A camera and its battery sit on a robot's mast under a sheet roof. This piece is the roof's missing left side, as seen from the front. Lengths run back from the roof's front edge, depths down from its underside.
- Roof: 250 mm long, with 4.5 mm holes at 18 and 232 mm on a line 14 mm inside its left edge. The side's outer face is flush with that edge.
- Shelf: a folded lip lies against the side's inner face, with 4.5 mm holes at 120 and 146 mm, 138 mm deep.
- It shades and guards the equipment, which reaches 168 mm deep at 60 mm back and, with the battery's rear end, 122 mm deep at 210 mm back, but leaves the forward view open.
- It carries half of 1.5 kg of roof and camera, with jolts and knocks.
- Black, for sun and rain.
- One per robot, 100 a year.

The piece needs one face under the roof and one down the side, so I make it an angle with a single 90° fold. The sheet is 2 mm 5052-H32, which folds to a 2 mm inside radius without cracking. It is laser-cut and powder coated black.

The top flange is 22 mm wide, which leaves 8 mm beyond the screw line. It bolts up under the roof with M4 screws.

The side is a slanted shape. It is deepest, about 196 mm, at 65 mm back. At 60 mm back, where the equipment is lowest, it is 189 mm deep, with 21 mm to spare. From the deepest point its front edge runs up and forward to the roof, so the view ahead stays open. Behind, it rises to 123 mm deep at 180 mm back and ends near the roof's rear edge. That still passes below both shelf screws. But it leaves the battery's lower rear corner bare, as the side is only 74 mm deep at 210 mm back, where the battery reaches 122 mm. So the side as drawn misses a need. Its rear corner must move from 180 mm back and 123 mm deep to 218 mm back and 128 mm deep, which in SHIELD_SIDE is from (152, 125) to (190, 130). The side is then 132 mm deep at 210 mm back, with 10 mm to spare, and still passes below both shelf screws.

Two screws in the roof and two in the shelf make the side a shear panel, which stiffens the roof against knocks.

CAD program (build123d, mm):

```python
"""Shield cheek.

x runs back, and x = 0 lies 28 mm behind the roof's front edge. y runs outward from the line of the roof's screws.
The flange lies on z = 0, so the roof's underside is at z = 2, and the side hangs down.
"""

from collections import namedtuple
from math import radians, tan
from build123d import *

CLEAR = {3: 3.4, 4: 4.5, 5: 5.5, 6: 6.6, 8: 9, 10: 11}
SHIELD_W, SHIELD_T, ROOF_Z = 200, 2, 725
SHIELD_SIDE = ((-28, 0), (35, 200), (152, 125), (222, 0))  # place along x, and depth under the roof's upper face, which is 2 mm above its underside
SHELF_SCREWS, SHELF_SCREW_Z, CHEEK_X, CHEEK_SCREWS = (92, 118), 585, 86, (-10, 204)


def rounded(points, r):
    """A polygon with round corners."""
    with BuildSketch(mode=Mode.PRIVATE) as outline:
        Polygon(*points, align=None)
        fillet(outline.vertices(), r)
    face = outline.face()
    return face if face.normal_at().Z > 0 else -face


def punch(d, points):
    with Locations(*points):
        Circle(d / 2, mode=Mode.SUBTRACT)


Bend = namedtuple("Bend", "y angle r")  # y: middle of the bend allowance; a positive angle folds up


def k_factor(r, t):
    return 0.38 if r <= t else 0.43 if r <= 3 * t else 0.5


def allowance(angle, r, t):
    return radians(abs(angle)) * (r + k_factor(r, t) * t)


def deduction(angle, r, t):
    return 2 * (r + t) * tan(radians(abs(angle)) / 2) - allowance(angle, r, t)


def folded(flat, t, bends):
    """The solids of a flat that is bent on both sides of y = 0."""
    def strip(y0, y1):
        return (flat & Face.make_rect(4000, abs(y1 - y0), Plane((0, (y0 + y1) / 2, 0)))).faces()

    ahead, behind = sorted(b for b in bends if b.y > 0), sorted((b for b in bends if b.y < 0), reverse=True)
    start = lambda rest, way: rest[0].y - way * allowance(rest[0].angle, rest[0].r, t) / 2 if rest else way * 2000
    solids = [Solid.extrude(f, (0, 0, t)) for f in strip(start(behind, -1), start(ahead, 1))]
    for way, row in ((1, ahead), (-1, behind)):
        place = Location()
        for k, b in enumerate(row):
            y0, zone = start(row[k:], way), way * allowance(b.angle, b.r, t)
            centre = Pos(0, y0, t + b.r if b.angle > 0 else -b.r)
            for span in (f.bounding_box() for f in strip(y0, y0 + zone)):
                edge = Face(Wire.make_polygon([(span.min.X, y0, 0), (span.max.X, y0, 0), (span.max.X, y0, t), (span.min.X, y0, t)]))
                solids.append(place * Solid.revolve(edge, abs(b.angle), Axis(centre.position, (way * b.angle, 0, 0))))
            place = place * centre * Rot(way * b.angle, 0, 0) * centre.inverse() * Pos(0, -zone, 0)
            solids += [place * Solid.extrude(f, (0, 0, t)) for f in strip(y0 + zone, start(row[k + 1:], way))]
    return solids


def shield_side(edge):
    """A side's outline in the flat, and its screw holes; edge is where the side would have no depth."""
    return [(y, edge + max(depth, 10)) for y, depth in SHIELD_SIDE], [(y, edge + ROOF_Z - SHELF_SCREW_Z) for y in SHELF_SCREWS]


SHIELD_CUT = deduction(90, SHIELD_T, SHIELD_T)


def cheek_flat():
    """The left side is screwed under the roof, as the brake can't fold so deep a U."""
    reach = SHIELD_W / 2 - CHEEK_X
    outline, screws = shield_side(reach - SHIELD_CUT - SHIELD_T)
    with BuildSketch(mode=Mode.PRIVATE) as flat:
        add(rounded([*outline[::-1], (outline[0][0], -8), (outline[-1][0], -8)], 4))
        punch(CLEAR[4], [*screws, *((y, 0) for y in CHEEK_SCREWS)])
    return flat.sketch, [Bend(reach - SHIELD_CUT / 2, -90, SHIELD_T)]


flat, bends = cheek_flat()
with BuildPart() as cheek:
    add(folded(flat, SHIELD_T, bends))

result = cheek.part
```
